A bench instrument stands on four of these, and users press on its keys and lean on its top.
- The instrument's floor is steel sheet, 1.52 mm thick, with a round 6.4 mm hole for each foot. Its underside must stand 13 mm above the bench.
- There is 8 mm of free height above the sheet at each hole, and 28 mm of free diameter below it.
- The worst load on one foot is about 160 N, downward.
- It must grip a smooth, possibly wet bench, and stay on when the instrument is lifted or slid.
- The floor reaches about 50 °C. Spilt water and 70% ethanol may touch the foot.
- It is fitted by hand from below, before the instrument is closed.
- With four per instrument, 6,000 are needed each year.

Grip and hand fitting both point to rubber, so the foot and its fastener are one EPDM moulding.

The body is 24 mm in diameter at the top and 13 mm high, tapering downward so that it leaves the mould. A hollow 8 mm deep, 10 mm wide at its mouth, cores the thick middle. The ring left on the bench, 10 to 20 mm in diameter, has an area of 236 mm²; 160 N on it gives 0.7 MPa, which is light for rubber.

A 6.4 mm neck fills the hole through the sheet. Above it, a barb 7.6 mm in diameter catches 0.6 mm all round and tapers to 4.4 mm, so a push from below squeezes it through. It rises 4 mm above the sheet, within the 8 mm available. The small undercut also lets the soft part strip from a simple two-part mould.

CAD program (CadQuery, mm):

```python
"""Foot. Cored from below; the barb on its stem snaps through the base."""

import cadquery as cq

SHEET = 1.52
FOOT_H = 13
FLOOR_Z = FOOT_H + SHEET
FOOT_D = 24
FOOT_HOLE = 6.4

r, neck = FOOT_D / 2, FOOT_HOLE / 2

# (radius, z) outline
profile = [
    (0, 8),
    (4, 8),
    (5, 0),
    (r - 2, 0),
    (r - 1, 1),
    (r, FOOT_H),
    (neck, FOOT_H),
    (neck, FLOOR_Z),
    (neck + 0.6, FLOOR_Z),
    (neck + 0.6, FLOOR_Z + 0.6),
    (neck - 1, FLOOR_Z + 4),
    (0, FLOOR_Z + 4),
]

result = cq.Workplane("XZ").polyline(profile).close().revolve(360, (0, 0), (0, 1))
```
